Six servo drives, each 1.1 kg, 50 mm wide and 150 mm deep, must stand side by side at 58 mm pitch on an upright support inside a control cabinet, and survive a 3 g bump. With the datum at the middle of the support's rear face on the cabinet floor, each drive is held by two M4 screws, seen from the front one 202 mm up and 15 mm right of its middle, and one 30 mm up and 15 mm left of it, and its foot ends 24 mm up, where it needs cooling air from behind; the floor offers M4 threads 16 mm behind the datum at ±100 mm, and 95 mm in front at ±190 mm. The cabinet is dry and indoors, has 230 mm of height above its floor, and 60 are built a year.

The drives hang forward, with their centre of mass about 80 mm ahead of the datum, and a 3 g bump makes their weight 194 N. A flat wall on one foot would have to carry that at its air slots, where 108 mm of sheet is left, with over 200 MPa. Here both ends turn forward as 110 mm cheeks whose screws sit at 95 mm, so the load falls inside the fixings. The cheeks slope back towards the top, where they have less to carry.

It is one blank of 2 mm galvanised DX51D, 348 mm long (396 mm over its feet) and 212 mm high when bent. The row of drives is 340 mm long, which leaves 2 mm to each cheek.

Three 24 mm feet turn outward, so a hex key reaches their screws from above. They stop 12 mm short of the corners so that the bends don't collide.

Under each drive, a 40 × 11 mm slot lets air through from behind. Twelve 5.4 mm holes take clinch nuts, so the drives can be changed from the front alone. Zinc-coated sheet needs no paint.

The model, in CadQuery:

```python
"""Drive wall. A sloping cheek braces each end, and three feet turn outward on the cabinet's floor; the slots pass air from behind to the drives."""

import cadquery as cq

CHASSIS_T = 2
CHASSIS_BEND = 2
CHASSIS_H = 22
DRIVE_X, DRIVE_Z = [588 - 58 * k for k in range(6)], 138         # upright, with their sockets to the front; DRIVE_Z counts from CHASSIS_H below the cabinet's floor
DRIVE_L = 160
DRIVE_EAR = 12
DRIVE_SCREWS = [(-15, -(DRIVE_L + DRIVE_EAR) / 2), (15, (DRIVE_L + DRIVE_EAR) / 2)]
WALL_X = (DRIVE_X[0] + DRIVE_X[-1]) / 2
WALL_L = 348
WALL_H = 212
WALL_FOOT = 24
WALL_CHEEK, WALL_NOTCH, WALL_NOTCH_H = 110, 12, 6    # its ends turn forward past the drives' centre of mass; the feet stop short of the corners
WALL_SCREWS = [(side * x, y) for side in (-1, 1) for x, y in ((100, -16), (WALL_L / 2 + 16, WALL_CHEEK - 15))]
WALL_SLOT, WALL_SLOT_Z = (40, 11), 17
CLEAR = {3: 3.4, 4: 4.5, 5: 5.5, 6: 6.6, 8: 9}
CLINCH_HOLE = 5.4


def bent_block(length, y0, radius):
    """An upright block from y0 to the cheeks' front, with its two rear corners rounded."""
    return (
        cq.Workplane("XY", origin=(0, y0, WALL_NOTCH_H))
        .box(length, WALL_CHEEK - y0, WALL_H - WALL_NOTCH_H, centered=(True, False, False))
        .edges("|Z and <Y")
        .fillet(radius)
    )


def foot(plane, reach):
    """A foot that turns outward from the wall, reaching equally to both sides of the plane."""
    bend = CHASSIS_T + CHASSIS_BEND
    return (
        cq.Workplane(plane)
        .moveTo(-WALL_FOOT, 0)
        .lineTo(-CHASSIS_BEND, 0)
        .tangentArcPoint((CHASSIS_T, bend), relative=False)
        .lineTo(CHASSIS_T, WALL_NOTCH_H)
        .lineTo(0, WALL_NOTCH_H)
        .lineTo(0, bend)
        .tangentArcPoint((-CHASSIS_BEND, CHASSIS_T), relative=False)
        .lineTo(-WALL_FOOT, CHASSIS_T)
        .close()
        .extrude(reach, both=True)
    )


DRIVE_HOLES = [(middle + x, DRIVE_Z - y) for middle in DRIVE_X for x, y in DRIVE_SCREWS]
WALL_NUTS, WALL_SLOTS = [(x - WALL_X, z - CHASSIS_H) for x, z in DRIVE_HOLES], [(x - WALL_X, WALL_SLOT_Z) for x in DRIVE_X]

half = WALL_L / 2
wall = bent_block(WALL_L, 0, CHASSIS_BEND + CHASSIS_T).cut(
    bent_block(WALL_L - 2 * CHASSIS_T, CHASSIS_T, CHASSIS_BEND)
)
slope = (
    cq.Workplane("YZ")
    .polyline([(WALL_CHEEK, WALL_FOOT), (WALL_CHEEK, WALL_H), (WALL_FOOT, WALL_H)])
    .close()
    .extrude(half, both=True)
)
wall = wall.cut(slope).union(foot(cq.Plane.named("YZ"), half - WALL_NOTCH))
for side in (-1, 1):
    across = cq.Plane(
        origin=(side * half, (WALL_CHEEK + WALL_NOTCH) / 2, 0),
        xDir=(-side, 0, 0),
        normal=(0, side, 0),
    )
    wall = wall.union(foot(across, (WALL_CHEEK - WALL_NOTCH) / 2))

screws = cq.Workplane("XY").pushPoints(WALL_SCREWS).circle(CLEAR[4] / 2).extrude(CHASSIS_T)
openings = (
    cq.Workplane("XZ")
    .pushPoints(WALL_NUTS)
    .circle(CLINCH_HOLE / 2)
    .pushPoints(WALL_SLOTS)
    .slot2D(*WALL_SLOT)
    .extrude(-CHASSIS_T)
)

result = wall.cut(screws).cut(openings)
```
